- Protects the sealing face of a vacuum valve's port from knocks and dust until the valve is installed.
- Fits a steel flange 113.5 mm in diameter and 17.5 mm thick, with 0.5 mm chamfers on both edges of its rim.
- The flange's face is flat from 82.5 mm outward. Inside that is a recess with a sharp knife edge, 0.65 mm below the face, which nothing may touch.
- The valve's case starts 0.4 mm behind the flange. The rim overhangs it by 12 mm at two sides and 14 mm at one end, but on the fourth side the case runs on past the rim, so no lip can hook round the back all the way.
- Goes on and comes off by hand without tools, and stays on when the valve is handled or turned over.
- Must not scratch the metal or shed particles. It is used at room temperature, inside a sealed wrapping, and comes off before any bakeout.
- Two go on each valve: 1,000 a year.

A soft cap can grip the rim by its own stretch and cannot mark the steel. I mould it in LDPE, with floor and wall about 1 mm thick.

- **Floor:** it is flat inside and rests on the flange's outer ring, so it stays 0.65 mm clear of the knife edge.
- **Grip:** the wall is 113.8 mm inside at the floor, loose on the 113.5 mm rim. Only a rounded bead near the mouth, 113.0 mm across, grips, by 0.25 mm a side.
- **Depth:** 17 mm inside. The cap ends 0.5 mm short of the flange's back, and the bead still lies on the full rim.
- **Mouth:** it flares to 115.2 mm inside, which leads the cap onto the flange.
- **Moulding:** the outside has about 1° of draft. The core behind the bead is up to 114.1 mm, so the bead stretches 1% as it strips, which LDPE takes. The injection point sits in a 0.2 mm dimple, so its stub doesn't stand proud.

The model, in FreeCAD:

```python
"""Dust cap."""

import math

import FreeCAD as App
import Part
from FreeCAD import Vector

CF_D = 113.5
CAP_T, CAP_H, CAP_DRAFT, CAP_GRIP, CAP_LIP, CAP_DIMPLE, CAP_PIP = 1, 18, 0.3, 0.25, 0.4, 8, 2


def section(*steps):
    """A turned half section from (diameter, height, corner)."""
    return [(d / 2, *rest) for d, *rest in steps]


CAP_IN = CF_D + 0.3
CAP_OUT = CAP_IN + 2 * CAP_T
CAP_SECTION = section((0, 0), (CAP_PIP, 0), (CAP_PIP, 0.2), (CAP_DIMPLE - 1, 0.2), (CAP_DIMPLE, 0), (CAP_OUT, 0, 1), (CAP_OUT + 2 * CAP_DRAFT, CAP_H - 1.5),
                      (CAP_OUT + 2 * (CAP_DRAFT + CAP_LIP), CAP_H), (CAP_IN + 2 * (CAP_DRAFT + CAP_LIP), CAP_H),
                      *[(CF_D - 2 * CAP_GRIP, CAP_H - z, 1) for z in (2.5, 3.5)], (CAP_IN + CAP_DRAFT, CAP_H - 5, 2), (CAP_IN, CAP_T, 0.6), (0, CAP_T))


def outline(corners):
    """A face in the XZ plane; corners with a size are rounded, the first and last are sharp."""
    points = [Vector(c[0], 0, c[1]) for c in corners]
    edges = []
    last = points[-1]
    for i, (x, z, *size) in enumerate(corners):
        corner = points[i]
        if size:
            radius = size[0]
            back = (points[i - 1] - corner).normalize()
            ahead = (points[i + 1] - corner).normalize()
            half = back.getAngle(ahead) / 2
            reach = radius / math.tan(half)
            start = corner + back * reach
            middle = corner + (back + ahead).normalize() * (radius / math.sin(half) - radius)
            end = corner + ahead * reach
            edges.append(Part.LineSegment(last, start).toShape())
            edges.append(Part.Arc(start, middle, end).toShape())
            last = end
        else:
            edges.append(Part.LineSegment(last, corner).toShape())
            last = corner
    return Part.Face(Part.Wire(edges))


half_section = CAP_SECTION

result = outline(half_section).revolve(Vector(0, 0, 0), Vector(0, 0, 1), 360)
Part.show(result)
```
